- Turns one powder paddle in the feeder of a tablet press. The paddle's shaft is plucked out upward for cleaning while the gear stays.
- z = 0 is the top of the thrust washer that carries the gear; the axis is upright.
- Mating gear: module 1.5, 38 teeth, 20°, straight, centres 57 mm apart, ratio 1:1.
- Bush: 16 mm bore, z = -7.5 to -0.5.
- Washer: 26 mm outside diameter.
- Shaft: its lower end is an 8.94 mm square that enters from above.
- Room: a 63 mm round pocket, closed by the feeder's floor at z = 9.6.
- Torque: 5 N m, 10 N m at peak; up to 60 rpm.
- Food-grade grease, fine powder nearby, washing above.
- 120 a year.

Powder and washing water are close by, so the gear is stainless 304. Its load allows that: 10 N m / 28.5 mm = 350 N at peak, about 70 MPa at the tooth root with a 9 mm face.

The 1:1 ratio fixes 38 teeth and a 60 mm outside diameter, which leaves 1.5 mm to the pocket. The 9 mm width leaves 0.6 mm under the feeder's floor.

Gear and journal are one piece, turned, broached and hobbed. The 15.94 mm journal reaches 7 mm down, so it runs in the bush and stops 0.5 mm short of its lower end.

A 9 mm square goes right through. It drives the shaft with 0.06 mm play, so the shaft lifts out by hand. At the square's corners only 1.6 mm of journal wall is left, which is the thinnest place.

The model, in FreeCAD:

```python
"""Paddle gear."""

import math
import FreeCAD as App
import Part
from FreeCAD import Vector

PLAY = 0.06  # a running fit, taken off the shaft


def polar(r, angle):
    a = math.radians(angle)
    return Vector(r * math.cos(a), r * math.sin(a), 0)


GEAR_MODULE = 1.5
GEAR_TEETH = 38
GEAR_W = 9
GEAR_PLAY = 0.1
PADDLE_SQUARE = 9
GEAR_JOURNAL_D = 16


def gear(module, teeth, width, backlash):
    """Involute teeth, 20 degrees, rising from z = 0; a tooth lies on +x."""
    pitch, pressure = module * teeth / 2, math.radians(20)
    base, root, tip = pitch * math.cos(pressure), pitch - 1.25 * module, pitch + module

    def half(r):
        a = math.acos(min(base / r, 1))
        return math.degrees(math.pi / 2 / teeth - backlash / 2 / pitch + math.tan(pressure) - pressure - math.tan(a) + a)

    def flank(points):
        curve = Part.BSplineCurve()
        curve.interpolate(points)
        return curve.toShape()

    def arc(r, start, end):
        return Part.Arc(polar(r, start), polar(r, (start + end) / 2), polar(r, end)).toShape()

    radii = [root + (tip - root) * k / 5 for k in range(6)]
    edges = []
    for k in range(teeth):
        a = 360 * k / teeth
        edges += [
            flank([polar(r, a - half(r)) for r in radii]),
            arc(tip, a - half(tip), a + half(tip)),
            flank([polar(r, a + half(r)) for r in radii[::-1]]),
            arc(root, a + half(root), a + 360 / teeth - half(root)),
        ]
    return Part.Face(Part.Wire(edges)).extrude(Vector(0, 0, width))


def make_idler_gear():
    r, edge = (GEAR_JOURNAL_D - PLAY) / 2, 0.5
    chamfer = Part.makeCone(r - edge, r, edge, Vector(0, 0, -7))
    journal = Part.makeCylinder(r, 8 - edge, Vector(0, 0, -7 + edge))
    teeth = gear(GEAR_MODULE, GEAR_TEETH, GEAR_W, GEAR_PLAY)
    return teeth.fuse(journal.fuse(chamfer)).removeSplitter()


square = Part.makeBox(PADDLE_SQUARE, PADDLE_SQUARE, GEAR_W + 7, Vector(-PADDLE_SQUARE / 2, -PADDLE_SQUARE / 2, -7))

result = make_idler_gear().cut(square).removeSplitter()
Part.show(result)
```
